Two rails under a 182 mm wide switch box straddle a busway duct. Design the one on the +y side; 1,500 are needed yearly. Measure from the middle of the box's back: x along, y across, depth downwards.

- The duct's side is at y 51.6, and its face lies against the back.
- Contact fingers reach 36 mm deep. The duct must be guided before they enter.
- At x ±156, clamp toes 24 mm wide and 4 mm thick pass inwards to grip the duct's rim, with their tops 13.5 to 15.5 mm deep. Their M6 bolts are at y 66, and their heels press up at y 84 to 88.
- An earth spring 18 mm wide passes inwards at x 79.5, 7 to 35 mm deep. Its 6 mm rivet, at y 101, is set after the box is painted.
- Screws of up to M5 pass at y 63.5, x -122, -60, 24, 95 and 109.
- The plug weighs up to 11 kg.
- A hanger passes through the flange near the head end, at x -151.5, y 101.
- Nothing may pass y 125.

An angle with one bend does both jobs: a flange fixed flat to the box, and a skirt beside the duct. It is laser cut from 1.5 mm DC01, 348 mm long, spot welded to the back and powder coated.

The skirt's inner face is at y 52, so there is 0.4 mm between it and the duct. It is 41 mm deep. That is 5 mm more than the fingers, so the duct is already between the rails when they reach it.

The flange runs out to y 110, which is 19 mm beyond the box's side. The earth spring's rivet therefore lies in the open and can be set after painting. Powder under the spring would insulate the plug's earth, so the rivet's hole and a circle 18 mm across round it on the flange's underside are masked before coating. The spring is as wide as the circle and covers the bare steel. Under the box, the flange is backed by the box's own sheet where the clamp heels press.

Windows of 25 x 9 mm let the clamp toes through and leave them room to drop before they slide under the rim. A 20 x 30 mm window passes the earth spring with 1 mm each side. There is also a 15 x 11 mm slot near the head end, for the hanger.

The model, in OpenSCAD:

```openscad
// Far rail.

$fn = 96;

SHEET = 1.5;
M5_CLEAR = 5.5;
M6_CLEAR = 6.6;
EARTH_HOLE = 6.1;  // masked before coating, with a circle 18 across on the underside
BACK = 41;
RAIL_GAP = 104;
RAIL_L = 348;
RAIL_EDGE = 110;
FLANGE_Y = 101;
HANGER_X = -151.5;
EARTH_X = 79.5;
EARTH_W = 18;
CLAMP_X = 156;
CLAMP_Y = 66;
CLAMP_W = 24;
CLAMP_DROP = 12;
FRAME_SCREWS = [-122, -60];
LEG_SCREWS = [95, 109];
BLOCK_X = 24;
FAR = 50;  // FAR + FOOT_HOLE is the screws' y
FOOT_HOLE = 13.5;

skirt = RAIL_GAP / 2;  // inner face of the skirt, beside the duct
bend = SHEET;          // inner bend radius
eps = 0.01;

function arc(c, r, from, to, n = 24) =
    [for (i = [0:n]) let (a = from + (to - from) * i / n) c + r * [cos(a), sin(a)]];

// The section of the bent sheet, flange along x and skirt down y.
module section() {
    centre = [skirt + SHEET + bend, -SHEET - bend];
    polygon(concat(
        [[RAIL_EDGE, 0]],
        arc(centre, bend + SHEET, 90, 180),
        [[skirt, -BACK], [skirt + SHEET, -BACK]],
        arc(centre, bend, 180, 90),
        [[RAIL_EDGE, -SHEET]]
    ));
}

module slot(length, width) {
    hull()
        for (x = [-1, 1] * (length - width) / 2)
            translate([x, 0]) circle(d = width);
}

module flange_holes() {
    translate([HANGER_X, FLANGE_Y]) slot(15, 11);
    translate([EARTH_X, FLANGE_Y]) circle(d = EARTH_HOLE);
    for (x = concat(FRAME_SCREWS, LEG_SCREWS, [BLOCK_X]))
        translate([x, FAR + FOOT_HOLE]) circle(d = M5_CLEAR);
    for (x = [-CLAMP_X, CLAMP_X])
        translate([x, CLAMP_Y]) circle(d = M6_CLEAR);
}

// A window through the skirt, centred on x, from top downwards.
module window(x, top, width, height) {
    translate([x - width / 2, skirt - eps, top - height])
        cube([width, SHEET + 2 * eps, height]);
}

difference() {
    rotate([90, 0, 90])
        linear_extrude(RAIL_L, center = true) section();

    translate([0, 0, -SHEET - eps])
        linear_extrude(SHEET + 2 * eps) flange_holes();

    // windows for the clamps and the earth spring
    for (x = [-CLAMP_X, CLAMP_X])
        window(x, -CLAMP_DROP, CLAMP_W + 1, 9);
    window(EARTH_X, -6.5, EARTH_W + 2, 30);
}
```
